- Houses the small air piston of a cylinder's end lock.
- Datum: body pocket's floor, z = 0 upward, on the lock's axis; x along the cylinder.
- Pocket: 28.5 mm round, flats 18 mm apart in x. A 12 mm bore leads down to the cylinder, with an O-ring round it (gland 14.6 mm).
- Body has M3 threads at (-4.5, -8.75) and (4.5, 8.75).
- Cap seats at z = 5.5, with M3 screws at (-4.5, 8.75) and (4.5, -8.75). Its pilot, 11.7 mm across, reaches down to z = 4.8 and holds the washer.
- Washer, 12 mm across: underside at z = 3.8.
- Lock piston: 8 mm bore; rests at z = -3, lifts 2 mm. Stem 5.92 mm with flats 4.42 mm apart and 3.9 mm wide, facing ±x.
- Stem load: 550 N along x at z = -11.4.
- A moving tail passes at z = -10.5.
- Cylinder air, up to 1 MPa and sometimes moist, must reach under the piston.
- 5,000 a year.

The stem must slide easily yet pass 550 N into the body. Brass runs well against a steel stem and turns and broaches cleanly; nickel plating protects it from moist air.

An 11.96 mm spigot carries the side load into the body's bore. It reaches z = -9.5, as near the load as the tail allows with 1 mm clear. Its broached guide, 4.5 x 6 mm, keeps the stem's flats square to x. The guide is 6.5 mm long, and I estimate 125 MPa at its lower edge.

The flange is 27.5 mm round with flats 17 mm apart, so it clears the pocket and the spigot alone locates it. Two screw heads sink 4 mm deep under the cap. The other two holes are tapped M3 for the cap.

The 8 mm bore has a 30° lead-in for the seal. A 1.2 mm hole, 3.8 mm off the axis, brings air through its floor.

CAD program (CadQuery, mm):

```python
"""Lock holder."""

from math import radians, tan
import cadquery as cq

EDGE = 0.3  # broken edges
LEAD = 0.5  # lead-in chamfers
SEAL_SLOPE = 30  # of the lead-ins that a seal passes
FIT = 0.04  # slip fits, off the shaft
DRILL_POINT = 140
HOLDER_D = 27.5
HOLDER_FLATS = 17
HOLDER_T = 5.5
SPIGOT_D = 12
SPIGOT_L = 9.5
LOCK_BORE, LOCK_BORE_DEPTH = 8, 8.5
NOSE_D, NOSE_FLATS, NOSE_GUIDE_R = 6, 4.5, 0.5  # the broached guide keeps the stem's flats square to x
PILOT_D, PILOT_DEPTH = 12, 1.7  # takes the washer and the cap's pilot
FEED_D, FEED_X, FEED_DEPTH = 1.2, 3.8, 7  # leads head-side air under the lock piston
LOCK_M, LOCK_PITCH_X, LOCK_PITCH_Y = 3, 9, 17.5
LOCK_SCREW_HOLE = 3.4
HOLDER_CBORE_D, HOLDER_CBORE_DEPTH = 5.9, 4
CAP_SCREWS = [(s * LOCK_PITCH_X / 2, -s * LOCK_PITCH_Y / 2) for s in (-1, 1)]
HOLDER_SCREWS = [(x, -y) for x, y in CAP_SCREWS]


def point_length(d, angle=DRILL_POINT):
    """Length of a drill's cone."""
    return d / 2 / tan(radians(angle / 2))


def lead_length(size):
    """Length of a seal's lead-in that opens by size a side."""
    return size / tan(radians(SEAL_SLOPE))


spigot_d = SPIGOT_D - FIT
spigot = (
    cq.Workplane("XY")
    .circle(spigot_d / 2)
    .extrude(-SPIGOT_L)
    .faces("<Z")
    .edges()
    .chamfer(LEAD)
)

lock_bore = (
    cq.Workplane("XZ", origin=(0, 0, HOLDER_T))
    .polyline([
        (0, -PILOT_DEPTH),
        (LOCK_BORE / 2 + LEAD, -PILOT_DEPTH),
        (LOCK_BORE / 2, -PILOT_DEPTH - lead_length(LEAD)),
        (LOCK_BORE / 2, -LOCK_BORE_DEPTH),
        (0, -LOCK_BORE_DEPTH),
    ])
    .close()
    .revolve(360, (0, 0, 0), (0, 1, 0))
)

# the stem's guide
guide = (
    cq.Workplane("XY")
    .rect(NOSE_FLATS, NOSE_D)
    .extrude(-SPIGOT_L)
    .edges("|Z")
    .fillet(NOSE_GUIDE_R)
)

feed = (
    cq.Workplane("XZ", origin=(FEED_X, 0, -SPIGOT_L))
    .polyline([
        (0, 0),
        (FEED_D / 2, 0),
        (FEED_D / 2, FEED_DEPTH),
        (0, FEED_DEPTH + point_length(FEED_D)),
    ])
    .close()
    .revolve(360, (0, 0, 0), (0, 1, 0))
)

holder = (
    cq.Workplane("XY")
    .circle(HOLDER_D / 2)
    .extrude(HOLDER_T)
    .intersect(cq.Workplane("XY").rect(HOLDER_FLATS, 2 * HOLDER_D).extrude(HOLDER_T))
    .faces(">Z")
    .edges()
    .chamfer(EDGE)
    .union(spigot)
    .faces(">Z")
    .workplane(origin=(0, 0, HOLDER_T))
    .hole(PILOT_D, PILOT_DEPTH)
    .pushPoints(HOLDER_SCREWS)
    .cboreHole(LOCK_SCREW_HOLE, HOLDER_CBORE_D, HOLDER_CBORE_DEPTH)
    .pushPoints(CAP_SCREWS)
    .hole(LOCK_M)
    .cut(lock_bore)
    .cut(guide)
    .cut(feed)
)

result = holder
```
